A drone's stabilised camera hangs on four soft balls, and this plate carries the balls and comes off with the whole camera unit. Sizes from the unit's vertical yaw axis.
- It closes a 94 × 62 mm opening in the belly from below.
- M3 threads in the belly at (±53, ±20) mm.
- Damper balls stand on it at (±38, ±22) mm, with 8 mm necks that grip 1.5 mm of plate.
- The yaw motor and a finger that turns with it pass down through the middle, out to radius 23 mm. They sway a little on the balls.
- The unit weighs 0.4 kg; a hard landing makes that 75 N.
- Dismounting takes one hex key.

Everything here lies in one plane, so a flat laser-cut plate does it. The balls' necks set the thickness at 1.5 mm, and 6061 sheet is stiff enough at that.

At 116 × 68 mm the plate overlaps the opening by 11 mm at each end, where the screws are, and by 3 mm along the sides. The central hole is 50 mm, which leaves 2 mm around the turning finger for the sway.

Each ball passes on about 19 N in a hard landing. The nearest screw is 15 mm away, so each side of the plate bends with 280 N mm. It is weakest beside the central hole, where 9 mm is left: 280 / (9 × 1.5² / 6) = 83 MPa, against about 275 MPa for the alloy. No folded edge is needed.

Corners are rounded to 8 mm. The screw holes are 3.4 mm, so the plate finds its threads easily with the camera hanging from it.

The model, in build123d:

```python
"""Damper plate."""

from build123d import *

CLEAR = {2: 2.4, 2.5: 2.9, 3: 3.4}  # clearance holes
PLATE_T = 1.5
DAMPER_NECK = 8
GIMBAL_SCREW, GIMBAL_DAMPER, GIMBAL_HOLE = (53, 20), (38, 22), 50
DAMPER_PLATE = (116, 68)


def mirrored(x, y):
    """A point in all four quarters."""
    return list(dict.fromkeys((sx * x, sy * y) for sx in (1, -1) for sy in (1, -1)))


with BuildPart() as plate:
    with BuildSketch():
        RectangleRounded(*DAMPER_PLATE, 8)
        Circle(GIMBAL_HOLE / 2, mode=Mode.SUBTRACT)
        with Locations(mirrored(*GIMBAL_DAMPER)):
            Circle(DAMPER_NECK / 2, mode=Mode.SUBTRACT)
        with Locations(mirrored(*GIMBAL_SCREW)):
            Circle(CLEAR[3] / 2, mode=Mode.SUBTRACT)
    extrude(amount=PLATE_T)

result = plate.part
```
